We need the top cover of a bench mixer's tower. Leaking tubes drip on it, and nothing may run through to the motor beneath. Datum: motor axis, bench z = 0.

It closes a tower mouth at z = 75.5, about 140 x 139.5 mm outside with 2.5 mm walls. Four 2.9 mm screws come up from column tops at z = 67, at (±48, −54) and (±32, 50).

A rubber-sleeved stem, 23.4 mm across, passes through the middle and circles 2.25 mm off the axis. A rubber skirt on it hangs over the opening: 20.95 mm inside radius, roof at z = 82.1, hem at z = 79.6, circling too. A 76 mm pad circles above z = 83.5.

Two sensor windows are glued in from below at (±43, −40), turned ±36°. Each is a slot 3.6 mm wide curved to 24 mm radius over 35°, with a 6.6 mm wide flange whose top is at z = 74.5. The sensor boards' upper faces lie at z = 68, with 2.2 mm screws 14 mm either side of the window's centre. No slides in the tool; 3,000 a year.

Spills decide the form. A collar round the opening rises to z = 81.3, 2.5 mm above the highest ripple of the surface, so liquid caught on the deck cannot climb it. The collar is 35 mm across outside, which leaves over 1 mm to the circling skirt, and 31 mm inside, which leaves about 1.5 mm to the sleeved stem at the extreme of its orbit.

The deck is injection moulded in ABS, 2.2 mm thick. The rippled surface is round in the middle and takes the tower's outline at the edge. A lip drops 2 mm into the tower with 0.2 mm of play and gives a joint to glue all round.

Everything underneath draws downward: four bosses to the columns at z = 67 with 2.2 mm pilots, and four slimmer posts to the sensor boards. Round each window slot the deck is thickened down to z = 74.5, which gives the flange a flat seat for its glue.

The part in CadQuery (millimetres):

```python
"""Deck."""

import math
import cadquery as cq

WALL, DRAFT, CORE_DRAFT = 2.5, 1, 0.6
HALF, REAR, TOWER_FRONT, WIDEST = 70, 69.5, -70, -23
SIDE_R, REAR_R, TOWER_R = 290, 245, 330
REAR_CORNER, TOWER_CORNER = 26, 38
TOP = 75.5
DECK_LIP = 2
PLAY = 0.2
COLUMNS, COLUMN_TOP = [(s * x, y) for s in (1, -1) for x, y in ((48, -54), (32, 50))], 67  # under the deck
BOSS_R = 3.1
RIPPLES = [(66, 77.5), (62, 77), (57, 78.3), (51.5, 77.1), (45.5, 78.6), (39.5, 76.9), (24, 78.8)]
DECK_WALL = 2.2
COLLAR_R, COLLAR_TOP = 17.5, 81.3
WINDOWS = [cq.Location((s * 43, -40, 0), (0, 0, 1), s * 36) for s in (1, -1)]
WINDOW_W = 3.8
WINDOW_R = 24
WINDOW_ARC = 35
WINDOW_SEAT = 74.5
SENSOR_Z = 66.4
SENSOR_HOLES = [(-14, 0), (14, 0)]
BOARD_T = 1.6


def tower_plan(inset=0):
    """Four bowed sides with round corners."""
    sides = []
    for x, y, r, turn in (
        (0, TOWER_FRONT + TOWER_R, TOWER_R, 90),
        (HALF - SIDE_R, WIDEST, SIDE_R, 180),
        (SIDE_R - HALF, WIDEST, SIDE_R, 0),
        (0, REAR - REAR_R, REAR_R, -90),
    ):
        circle = cq.Wire.makeCircle(r - inset, cq.Vector(0, 0, 0), cq.Vector(0, 0, 1))
        sides.append(cq.Face.makeFromWires(circle).moved(cq.Location((x, y, 0), (0, 0, 1), turn)))
    outline = sides[0]
    for side in sides[1:]:
        outline = outline.intersect(side).clean()
    face = outline.Faces()[0]
    face = face.fillet2D(TOWER_CORNER - inset, [v for v in face.Vertices() if v.Y < 0]).clean().Faces()[0]
    face = face.fillet2D(REAR_CORNER - inset, [v for v in face.Vertices() if v.Y > 0]).clean().Faces()[0]
    return face


def tower_block(inset, z, height):
    """The tower's outline, extruded from z."""
    face = tower_plan(inset).moved(cq.Location((0, 0, z)))
    return cq.Solid.extrudeLinear(face, cq.Vector(0, 0, height))


def turned(*profile):
    """A solid round z from (radius, height) corners."""
    return cq.Workplane("XZ").polyline(profile).close().revolve(360, (0, 0, 0), (0, 1, 0))


def taper(r, z0, z1, draft=DRAFT):
    """A boss or core pin of radius r at its free end z1, growing toward z0."""
    return turned((0, z0), (r + abs(z1 - z0) * math.tan(math.radians(draft)), z0), (r, z1), (0, z1))


def ripples():
    """The deck's skin: rings that are round in the middle and take the tower's outline at the edge."""
    edge = tower_plan().outerWire()
    rim = [edge.positionAt(k / 64) for k in range(64)]
    rows = [(HALF, TOP), (HALF - 0.02, TOP + 0.55), (HALF - 0.07, TOP + 1.1), (HALF - 0.8, TOP + 1.6), (HALF - 2.2, TOP + 1.9), RIPPLES[0]]
    for (r0, z0), (r1, z1) in zip(RIPPLES, RIPPLES[1:]):
        steps = max(3, round((r0 - r1) / 2))
        rows += [(r0 + (r1 - r0) * k / steps, z0 + (z1 - z0) * (1 - math.cos(math.pi * k / steps)) / 2) for k in range(1, steps + 1)]
    rings = []
    for r, z in rows:
        square = (r - RIPPLES[-1][0]) / (HALF - RIPPLES[-1][0])
        points = [p.normalized() * (r * (1 + square * (p.Length / HALF - 1))) + cq.Vector(0, 0, z) for p in rim]
        spline = cq.Edge.makeSpline(points, periodic=True, parameters=list(range(len(points) + 1)))
        rings.append(cq.Wire.assembleEdges([spline]))
    return cq.Solid.makeLoft(rings)


def window_plan(grow=0, z=WINDOW_SEAT):
    """A slot along an arc, with round ends."""
    w = WINDOW_W / 2 + grow
    a = math.radians(WINDOW_ARC / 2)

    def at(r, along=0):
        return (r * math.sin(a) + along * math.cos(a), WINDOW_R - r * math.cos(a) + along * math.sin(a))

    def left(point):
        return (-point[0], point[1])

    outer, inner, tip = at(WINDOW_R + w), at(WINDOW_R - w), at(WINDOW_R, w)
    return (
        cq.Workplane("XY", origin=(0, 0, z))
        .moveTo(*left(outer))
        .threePointArc((0, -w), outer)
        .threePointArc(tip, inner)
        .threePointArc((0, w), left(inner))
        .threePointArc(left(tip), left(outer))
        .close()
    )


def window_opening(height=5):
    """The window's slot, growing upward by the draft."""
    grow = height * math.tan(math.radians(DRAFT))
    return cq.Solid.makeLoft([window_plan().val(), window_plan(grow, WINDOW_SEAT + height).val()], True)


skin = ripples()
hollow = skin.moved(cq.Location((0, 0, -DECK_WALL))).intersect(tower_block(WALL + 1.5, TOP - 3, 10))

deck = (
    cq.Workplane(obj=skin)
    .union(tower_block(WALL + PLAY, TOP, -DECK_LIP))
    .cut(hollow)
    .union(taper(COLLAR_R, RIPPLES[-1][1] - 1, COLLAR_TOP))  # stands higher than a spill can on the ripples
    .cut(taper(COLLAR_R - 2, COLLAR_TOP, TOP))
)

for x, y in COLUMNS:
    deck = deck.union(taper(BOSS_R, TOP + 1.2, COLUMN_TOP).translate((x, y, 0)))
    deck = deck.cut(taper(1.1, COLUMN_TOP, COLUMN_TOP + 8, CORE_DRAFT).translate((x, y, 0)))

for place in WINDOWS:
    deck = deck.union(window_plan(1.6).extrude(2).val().moved(place))
    deck = deck.cut(window_opening().moved(place))
    for x, y in SENSOR_HOLES:
        spot = place * cq.Location((x, y, 0))
        deck = deck.union(taper(2.4, TOP + 1.2, SENSOR_Z + BOARD_T).val().moved(spot))
        deck = deck.cut(taper(0.85, SENSOR_Z + BOARD_T, TOP, CORE_DRAFT).val().moved(spot))

result = deck
```
